Inside a toy robot's clear dome, a post spins at 1,400 rpm and draws bands of light. Design the carrier for the highest band.

- Datum: a shoulder on the post. Above it the post is 7.0 mm across and tapers slightly.
- One standard 3 mm LED lies flat and points outward. The band must glow red over a few millimetres of height.
- The dome's inside measures about 44 mm in radius at 1.7 mm below the shoulder, and 41 mm at 3.2 mm above it. Come close to it without touching.
- The LED is fitted from below, with its leads already attached, and must not fly out.
- Keep it light and round, since imbalance is heard. The two discs below carry a like LED each, and the three LEDs point 120° apart.
- Viewers see through it to the parts below.
- 60,000 a year.

The lit band should sit close to the dome, so the rim follows the dome's slope. It is 42 mm in radius at the bottom and 39.4 mm at the top, which leaves more than 1 mm. The rim is 4.9 mm deep and spreads the light over the band's height.

Tinted polycarbonate is lens, colour and structure in one moulding. Three spokes, 3.5 mm wide and 1.2 mm thick, join rim and hub and leave the view open.

The LED slides up into a cradle under one spoke and shines through the rim. At 35 mm radius it feels 147² x 0.035 = 756 m/s², about 77 g. This pushes its flange outward against the cradle; cement holds it as well. The disc has no counterweight, since the three LEDs' sideways pulls nearly cancel: with their backs at 33, 34.5 and 38.5 mm, they pull like a single LED 5 mm off the axis. But they still rock the post, since the lowest LED sits 9.2 mm below the middle one and this one 13 mm above it. 9.2 x 34.5 = 317 and 13 x 33 = 429 mm² add up, at 60° to each other, to 649 mm²: as much as two LEDs on opposite sides, 33 mm out and 20 mm apart in height. Whether that is heard must be tried on a running rotor; if it is, each disc needs a counterweight opposite its LED.

A hub 2 mm deep stands on the post's shoulder and is cemented. The gate lies over the hub between two spokes, so that the disc comes out round.

The part in FreeCAD (millimetres):

```python
"""Top disc. z = 0 is the underside of its plate, 2 mm above the post's shoulder."""

import math
import FreeCAD as App
import Part
from FreeCAD import Vector

DRAFT = 0.6
DISCS = {"low": (108.8, 42.0, 8.6, 34.5, 60), "blue": (118.0, 46.0, 7.8, 38.5, 180), "top": (131.0, 42.0, 7.0, 33.0, 300)}  # height, radius, seat, lamp's radius and angle
DISC_T = 1.2
DISC_BAND = 4.0
DISC_CENTRE_R = 10.5
SPOKES = 3
SPOKE_W = 3.5
LAMP_DROP = 1.95
WIRE_R = 8.0


def slope(height, angle=DRAFT):
    return abs(height) * math.tan(math.radians(angle))


def polar(radius, angle):
    return radius * math.cos(math.radians(angle)), radius * math.sin(math.radians(angle))


def bore(spots, d, low, high):
    """Straight holes for pins and screws."""
    return [Part.makeCylinder(d / 2, high - low, Vector(x, y, low)) for x, y in spots]


def block(x, y, root, tip):
    """A rib that hangs from its root, spans x and y at its tip and is wider toward its root."""
    grow = slope(tip - root)
    (x0, x1), (y0, y1) = x, y
    body = Part.makeWedge(x0 - grow, 0, y0 - grow, y0, x0, x1 + grow, root - tip, y1 + grow, y1, x1)
    body.rotate(Vector(0, 0, 0), Vector(1, 0, 0), -90)
    body.translate(Vector(0, 0, root))
    return body


def turned(profile):
    """A body of revolution from (radius, height) points."""
    points = [Vector(r, 0, h) for r, h in profile]
    section = Part.Face(Part.makePolygon(points + points[:1]))
    return section.revolve(Vector(0, 0, 0), Vector(0, 0, 1), 360)


def strap(top, bottom, d, x):
    """An upright slot with round ends about the heights top and bottom, in the plane at x."""
    r = d / 2
    a, b = Vector(x, r, top), Vector(x, -r, top)
    c, e = Vector(x, -r, bottom), Vector(x, r, bottom)
    outline = [
        Part.Arc(a, Vector(x, 0, top + r), b),
        Part.LineSegment(b, c),
        Part.Arc(c, Vector(x, 0, bottom - r), e),
        Part.LineSegment(e, a),
    ]
    return Part.Face(Part.Wire([curve.toShape() for curve in outline]))


DISC_HUB = 2.0  # under the plate


def light_disc(which, rim):
    """A tinted ring on spokes. Its lamp lies in a cradle under one spoke, and shines outward through the rim."""
    _, radius, seat, lamp_r, _ = DISCS[which]
    hub, cradle = seat / 2 + 1.3, (lamp_r + 1.05, lamp_r + 3.2)

    windows = Part.makeCylinder(radius - DISC_BAND, DISC_T).cut(Part.makeCylinder(DISC_CENTRE_R, DISC_T))
    for k in range(SPOKES):
        spoke = Part.makeBox(radius, SPOKE_W, DISC_T, Vector(0, -SPOKE_W / 2, 0))
        spoke.rotate(Vector(0, 0, 0), Vector(0, 0, 1), k * 360 / SPOKES)
        windows = windows.cut(spoke)
    windows = windows.cut(Part.makeBox(8, 6, DISC_T, Vector(lamp_r, -3, 0)))

    rounded = []
    for window in windows.Solids:
        corners = []
        for edge in window.Edges:
            c = edge.CenterOfMass
            upright = edge.BoundBox.ZLength > DISC_T / 2
            if upright and (math.hypot(c.x, c.y) < DISC_CENTRE_R + 1 or c.x < 0):
                corners.append(edge)
        rounded.append(window.makeFillet(2, corners))

    disc = turned([(0, -DISC_HUB), (hub, -DISC_HUB), (hub + 0.1, 0), *((radius + r, h) for r, h in rim), (0, DISC_T)])
    for window in rounded:
        disc = disc.cut(window)
    for hole in bore([(0, 0)], seat + 0.04, -DISC_HUB, DISC_T):
        disc = disc.cut(hole)
    disc = disc.fuse(block(cradle, (-2.7, 2.7), 0, -LAMP_DROP - 0.9)).removeSplitter()
    disc = disc.cut(strap(-LAMP_DROP, -2 * LAMP_DROP, 3.06, lamp_r).extrude(Vector(3.5, 0, 0)))
    for hole in bore([polar(WIRE_R, k * 360 / SPOKES) for k in range(SPOKES)], 2.6, 0, DISC_T):
        disc = disc.cut(hole)
    return disc.removeSplitter()


def make_top_disc():
    return light_disc("top", [(-3.4, 0), (-1.3, -3.7), (0, -3.7), (-0.02, -3.2), (-2.6, DISC_T)])


result = make_top_disc()
Part.show(result)
```
